- Seals the cover of a drone's electronics bay to a flat aluminium deck. Datum: deck centre.
- The cover's foot follows corners at (±44, ±106), (±94, ±56) and (±134, ±56) mm, rounded by 22 mm. Its wall is 1.5 mm thick inside that line, and its flange reaches 11 mm outside it.
- Twelve stand-offs, 4.2 mm across, hold the flange 2 mm above the deck, at (±140, ±34), (±86, ±72.5) and (±32, ±112).
- The flange is thin plastic and bows between screws if pushed hard.
- Drift, rain and hosing outside; the cover comes off for service and goes back on.
- 600 a year.

The stand-offs fix the gap, so the seal's pressure depends only on thickness and softness. I use closed-cell foam, 3 mm thick when free. Pressed to 2 mm, it gives up a third of its height: enough to follow a slightly wavy flange, yet soft enough not to bow it. Rubber cord would need a groove that neither side has.

The band starts at the inside of the cover's wall and ends 0.5 mm beyond the flange, so it is 13 mm wide and the whole flange rests on foam. The twelve holes are 4.5 mm and slip over the stand-offs, which also place the gasket.

A steel-rule die cuts it cheaply. The lower side is self-adhesive, so the gasket stays on the deck when the cover is lifted.

The model, in build123d:

```python
"""Bay gasket. Closed-cell foam, self-adhesive below."""

import math
from build123d import *

BAY_EDGE = [(44, -106), (94, -56), (134, -56), (134, 56), (94, 56), (44, 106)]  # right half
BAY_CORNER = 22
BAY_WALL = 1.5
BAY_FLANGE = 11
BAY_SCREWS = [(u * x, v * y) for u in (-1, 1) for v in (-1, 1) for x, y in ((140, 34), (86, 72.5), (32, 112))]
GASKET_FREE = 3
GASKET_HOLE = 4.5
UP = (0, 0, 1)


def both_halves(points):
    return [*points, *((-x, *rest) for x, *rest in reversed(points))]


def outline(points, plane=Plane.XY):
    """A face through corners (x, y), or (x, y, radius) where they are rounded."""
    with BuildSketch(plane) as face:
        Polygon(*(p[:2] for p in points), align=None)
        for x, y, *radius in points:
            if radius:
                fillet(face.vertices().sort_by_distance((x, y, 0))[0], radius[0])
    return face.sketch


def bay_edge(outward=0):
    """Corners of the bay's wall at its foot, or of a line that far outside it."""
    corners = both_halves(BAY_EDGE)
    sides = [(Vector(b) - Vector(a)).normalized() for a, b in zip(corners, [*corners[1:], corners[0]])]
    moved = []
    for corner, before, after in zip(corners, [sides[-1], *sides], sides):
        point = Vector(corner) + (before + after).cross(Vector(UP)) * outward / (1 + before.dot(after))
        moved.append((point.X, point.Y, BAY_CORNER + math.copysign(1, before.cross(after).Z) * outward))
    return moved


with BuildPart() as gasket:
    with BuildSketch():
        add(outline(bay_edge(BAY_FLANGE + 0.5)))
        add(outline(bay_edge(-BAY_WALL)), mode=Mode.SUBTRACT)
        with Locations(*BAY_SCREWS):
            Circle(GASKET_HOLE / 2, mode=Mode.SUBTRACT)
    extrude(amount=GASKET_FREE)

result = gasket.part
```
